- Job: a coloured trim on each cheek of a robot's head, the same part left and right.
- Datum: the head's axis; x sideways, y forward, heights along the axis.
- Surface: the head's front corner, upright and straight from 980 to 1,035. Its level section is close to a superellipse of exponent 3 with half axes of 159 (x) and 118 (y).
- Place: from x 83, y 112 round to x 153, y 48, centred at height 1,016.
- The face recess begins inside x 107, so the inner end has nothing to lie on. The face window is 5 mm behind the trim at its tip and 3.6 mm at x 100.
- No screws may show.
- Loads: wiping, and fingers that pick at its edges.
- 1,000 a year, two on each robot.

No screws may show, so tape holds the trim. Tape only 0.2 mm thick cannot fill gaps, so the back must match the head closely, and the head's curve tightens toward the corner. A rolled strip has one radius and would touch at a few points. Injection moulding gives the true curve at every point, and 1,000 a year from one small tool carries its cost. The material is ABS, painted.

The trim is 2.1 mm thick at its ends, 2.2 mm at the corner, and 30 mm high, and about 93 mm long across its ends. The inner end is fully round and the outer one blunt, with 13 mm corners, so there is no sharp tip to pick at. The inner 25 mm reaches out over the face recess on its own stiffness, and the tape holds the rest.

By itself, that free end does not withstand picking: it stands 5 mm clear of the face window, so a finger or a cloth can hook behind it, and a pull of 20 N at 25 mm levers at the tape's edge with 0.5 N m, in peel, where thin tape is weakest. So a wall up to 1.2 mm thick, drafted by half a degree on each face, follows the inner end's edge on its back and reaches to 0.5 mm from the window, which leaves no room for a finger or a fold of cloth behind it. Measured along the mould's pull, which is square to the line between the trim's ends and so 42 degrees off y, the wall is 5.2 mm deep at the tip and 3.5 mm at x 100. It ends at x 105, about 2 mm short of the recess's edge, so that it clears the head and leaves no room for a finger there either.

Top and bottom are alike. Turned over, the same piece fits the other cheek, so one cavity serves both sides.

CAD program (build123d, mm):

```python
"""Long whisker, the trim on a cheek. Its origin is midway between its ends, with x along the line between them and -y away from the head. The head itself is drawn with y rearward."""

import math
from bisect import bisect
from collections import namedtuple
from itertools import accumulate
from build123d import *

SIDES = (1, -1)  # the robot's left, then its right
DRAFT = 1.5
COLUMN_HALF, COLUMN_DEEP, COLUMN_FULL = 159, 118, (3, 3)  # the head's level section: half width, half depth, and fullness in front and behind
WHISKER_H, WHISKER_T, WHISKER_END, WHISKER_CORNER, TAPE = 30, 2, (153, -48), 13, 0.2
LONG_WHISKER = (1016, (83, -112))
FACE_Y, FACE_R = -115, 430  # the face window's front is part of an upright drum: its foremost depth, and its radius
TIP_WALL_T, TIP_WALL_L, TIP_GAP = 1.2, 20, 0.5  # the wall behind the inner end: its thickness, how far it runs from the tip, and its gap to the face window


def tan(angle):
    return math.tan(math.radians(angle))


def across(y):
    """The upright plane at depth y, seen from the front."""
    return Plane.XZ.offset(-y)


def bow(z, half, mid, tip, n, draft, count=16):
    """Half a level section, from side to side over its tip. n: 2 an ellipse, 3 full."""
    deep = tip - mid
    lean = tan(draft) * abs(deep)
    turns = [k * math.pi / 400 for k in range(401)]
    rise = [math.sin(a) ** (2 / n) if 0 < k < 400 else 0 for k, a in enumerate(turns)]
    fine = [Vector((half - lean * r) * math.copysign(abs(math.cos(a)) ** (2 / n), math.cos(a)), mid + deep * r, z) for a, r in zip(turns, rise)]
    run = [0, *accumulate((b - a).length for a, b in zip(fine, fine[1:]))]
    spots = [(bisect(run, s := run[-1] * k / count) - 1, s) for k in range(1, count)]
    points = [fine[0], *(fine[i] + (fine[i + 1] - fine[i]) * ((s - run[i]) / (run[i + 1] - run[i])) for i, s in spots), fine[-1]]
    ways = [Vector(-lean, way * deep, 0).normalized() * (run[-1] / count) for way in SIDES]
    return Edge.make_spline(points, ways, parameters=list(range(count + 1)), scale=False)


def section(z, half, front, mid, rear, full, draft=0.0):
    return Wire([bow(z, half, mid, tip, n, draft) for tip, n in zip((front, rear), full)])


def column_section(z, t):
    return section(z, COLUMN_HALF - t, t - COLUMN_DEEP, 0, COLUMN_DEEP - t, COLUMN_FULL, DRAFT)


Moulding = namedtuple("Moulding", "body room fittings")


def chord(tip):
    """The middle of the line between a whisker's ends, with x along it."""
    return Plane((Vector(*tip) + Vector(*WHISKER_END)) / 2, x_dir=Vector(*WHISKER_END) - Vector(*tip), z_dir=(0, 0, 1)).location


def whisker(tip):
    """A trim, round at its inner end and blunt at the outer, that lies on the column's corner, about its chord."""
    outside, inside = (chord(tip).inverse() * Solid.extrude(Face(column_section(-60, -TAPE - t)), (0, 0, 120)) for t in (WHISKER_T, 0))
    with BuildPart() as body:
        with BuildSketch(across(5)):
            length = math.dist(tip, WHISKER_END)
            SlotOverall(length - 2, WHISKER_H)
            with Locations((length / 4, 0)):
                RectangleRounded(length / 2, WHISKER_H, WHISKER_CORNER)
        extrude(amount=35)
        add(outside, mode=Mode.INTERSECT)
    return Moulding(body.part, inside, [])


def tip_wall(tip):
    """A drafted wall on a trim's back, along the edge of its inner end, that closes the gap to the face window."""
    length, slots = math.dist(tip, WHISKER_END) - 2, []
    for edge, way in ((0.1, 1), (0.1 + TIP_WALL_T, -1)):
        ends = []
        for y in (-10, 6):
            inset = edge + way * (y + 10) * tan(0.5)
            with BuildSketch() as sketch:
                SlotOverall(length - 2 * inset, WHISKER_H - 2 * inset)
            ends.append(across(y) * sketch.sketch.wire())
        slots.append(Solid.make_loft(ends, True))
    root = Solid.extrude(Face(column_section(-60, -TAPE - WHISKER_T / 2)), (0, 0, 120))  # the wall starts inside the trim
    window = Solid.make_cylinder(FACE_R + TIP_GAP, 120, Plane((0, FACE_Y + FACE_R, -60)))
    with BuildPart() as wall:
        add(slots[0])
        add([slots[1], chord(tip).inverse() * window], mode=Mode.SUBTRACT)
        for zone in (Solid.make_box(TIP_WALL_L, 40, 40, Plane((-length / 2, -20, -20))), chord(tip).inverse() * root):
            add(zone, mode=Mode.INTERSECT)
    return wall.part


moulding = whisker(LONG_WHISKER[1])._replace(fittings=[tip_wall(LONG_WHISKER[1])])

with BuildPart() as part:
    add(moulding.body)
    add(moulding.room, mode=Mode.SUBTRACT)
    if moulding.fittings:
        add(moulding.fittings)

result = part.part
```
